Spills run through the ring gap round the robot's turntable, and electronics lie below. Catch them, and prop the cover's inner edge while you are there. Two pieces a robot, fore and aft, 6,000 a year.

Datum: turntable axis and floor; angles from straight ahead.

- Gap: radius 393 to 396.
- The lowered turntable's rim (radius 383.5 to 389.5) comes down to 231 mm. A guard ring (390.3 to 392.3) must find a floor at 226.5 mm.
- The cover's underside is about 261 mm high at the gap near the ends. Beyond 50° it falls away to 258.5.
- Posts with M6 threads end at 224 mm, radius 408, at ±24.3° and ±72°.
- Stay outside radius 375, where a motor rises, and within 400 mm of the centreline.
- Fixed steel plates over the wheels reach out to radius 376.2 near ±67°, 230 to 238 mm high.
- Water may drop only through the wheel openings, within 88 mm either side of the axle line.

A misstep puts 800 N on the cover.

One section all along its length means an extrusion. 6063-T6 resists spills and can be rolled to the radius; ends, relief and holes are then routed.

The channel lies between a lip at 378 and a wall at 398 mm, so it catches the whole gap. Its floor is 2.5 mm thick on posts at 224, which puts the guard ring's seat at 226.5. The lip rises 9 mm from the underside, 6.5 mm over the floor, and stands 3 mm inside the turntable's rim, which dips behind it.

The wall is 3 mm thick and reaches 260.3 mm, just under the cover. It stays free in normal use and carries the edge as soon as a foot presses it down. Beyond 50° I cut it to 256, as the cover falls there; a foot sinks the edge some 4 mm near 50° and 2.5 mm near the ends before the wall takes it. Outside the wall a 4 mm flange takes the screws, in 7.5 mm holes.

Each piece spans 78° either side. Its ends then lie 79 to 85 mm from the axle line, over the wheel openings, and drain there.

The part in FreeCAD (millimetres):

```python
"""Gutter, the fore one. Its underside lies on z = 0, which is 224 mm above the floor."""

import math
import FreeCAD as App
import Part
from FreeCAD import Vector


def sin(angle):
    return math.sin(math.radians(angle))


def cos(angle):
    return math.cos(math.radians(angle))


def polar(r, angle, about=(0, 0)):
    return about[0] + r * cos(angle), about[1] + r * sin(angle)


LENGTH, WIDTH, HEIGHT = 1095, 830, 275
GUTTER_RADII, GUTTER_Z, GUTTER_LIP, GUTTER_TOP = (378, 398, 416), 224, 9, 260.3  # radii of lip, wall and flange
GUTTER_T, GUTTER_WALL, GUTTER_FLANGE, GUTTER_HOLE = 2.5, 3, 4, 7.5
GUTTER_A, GUTTER_Y, GUTTER_RELIEF = 78, 398, (50, 256)  # its ends are cut back under the flanks: the wall from this angle on, to this height
STANDOFF_R = 408
STANDOFF_AS = (24.3, 72)
SIDES = (1, -1)
GUTTER_HOLES = [polar(STANDOFF_R, s * a) for a in STANDOFF_AS for s in SIDES]


def section(*points):
    """The half section (radius, z) of a turned piece."""
    corners = [Vector(r, 0, z) for r, z in points]
    return Part.Face(Part.makePolygon(corners + corners[:1]))


def gutter_section():
    """Radius, and height over its underside."""
    (lip, wall, flange), back, t, top = GUTTER_RADII, GUTTER_RADII[1] + GUTTER_WALL, GUTTER_T, GUTTER_TOP - GUTTER_Z
    return [(lip, 0), (flange, 0), (flange, GUTTER_FLANGE), (back, GUTTER_FLANGE), (back, top - 1), (back - 1, top), (wall, top), (wall, t),
            (lip + t, t), (lip + t, GUTTER_LIP), (lip, GUTTER_LIP)]


start, height = GUTTER_RELIEF
profile = section(*gutter_section())
profile.rotate(Vector(0, 0, 0), Vector(0, 0, 1), -GUTTER_A)
gutter = profile.revolve(Vector(0, 0, 0), Vector(0, 0, 1), 2 * GUTTER_A)
gutter = gutter.common(Part.makeBox(LENGTH, 2 * GUTTER_Y, HEIGHT, Vector(-LENGTH / 2, -GUTTER_Y, -HEIGHT / 2)))

relief_x = GUTTER_RADII[1] * cos(start)
gutter = gutter.cut(Part.makeBox(2 * relief_x, WIDTH, HEIGHT, Vector(-relief_x, -WIDTH / 2, height - GUTTER_Z)))

holes = [Part.makeCylinder(GUTTER_HOLE / 2, GUTTER_FLANGE + 2, Vector(x, y, -1)) for x, y in GUTTER_HOLES]
gutter = gutter.cut(holes)

result = gutter.removeSplitter()
Part.show(result)
```
